At five places in a quadcopter's housing two 1.5 mm plates meet at a right angle and must be joined so that pupils can part them again; that makes 2,500 joints a year. From the inner corner, the upright plate has two 3.2 mm holes, 13.5 mm apart and 3.5 mm up. The level plate has one hole midway between them, 3 mm in. M3 screws 6 mm long come through both plates from outside. Along the corner there is 25 mm of room, and a window in the level plate begins 7.5 mm in. At one of the five places the joint is upside down, and there the level plate has no window but ends 6.45 mm in. The worst knock tries to lift one joint off the level plate with about 75 N.

A small solid block does this with three threads. It is aluminium 6061-T6, 20 × 6 × 7 mm, sawn from drawn flat bar so that only the ends are cut. The 6 mm width puts the upright thread on its centre, 3 mm from the corner, and keeps the block 1.5 mm short of the window, and 0.45 mm short of the plate's end at the upside-down joint. The 7 mm height centres the cross threads at 3.5 mm.

Each screw has about 4.5 mm of thread in the metal, ample for 75 N, and none comes out on the far side. The cross threads leave 1.75 mm of wall to the ends and 3.75 mm to the upright one.

All holes are tapped right through and opened to 3.4 mm at both ends. The block is therefore symmetrical and fits either way round, so nobody can put it in wrongly. Drilling and tapping are done in a jig that tips from face to face, and the block is then anodised.

CAD program (build123d, mm):

```python
"""Corner block. All three holes are tapped M3 right through, so it goes in either way round.

The origin is the block's centre, 3 mm in and 3.5 mm up from the inner corner. X runs along the corner and Z is upright.
"""

from build123d import *

THREAD_D = 3
THREAD_LEAD_D = 3.4
BLOCK_PITCH = 13.5
BLOCK_L, BLOCK_W, BLOCK_H = 20, 6, 7

with BuildPart() as block:
    Box(BLOCK_L, BLOCK_W, BLOCK_H)
    with Locations(Plane.XY.offset(BLOCK_H / 2), Plane.XY.rotated((180, 0, 0)).offset(BLOCK_H / 2)):
        CounterSinkHole(THREAD_D / 2, THREAD_LEAD_D / 2, BLOCK_H / 2, counter_sink_angle=90)
    with Locations(Plane.XZ.offset(BLOCK_W / 2), Plane.XZ.rotated((180, 0, 0)).offset(BLOCK_W / 2)), GridLocations(BLOCK_PITCH, 0, 2, 1):
        CounterSinkHole(THREAD_D / 2, THREAD_LEAD_D / 2, BLOCK_W / 2, counter_sink_angle=90)

result = block.part
```
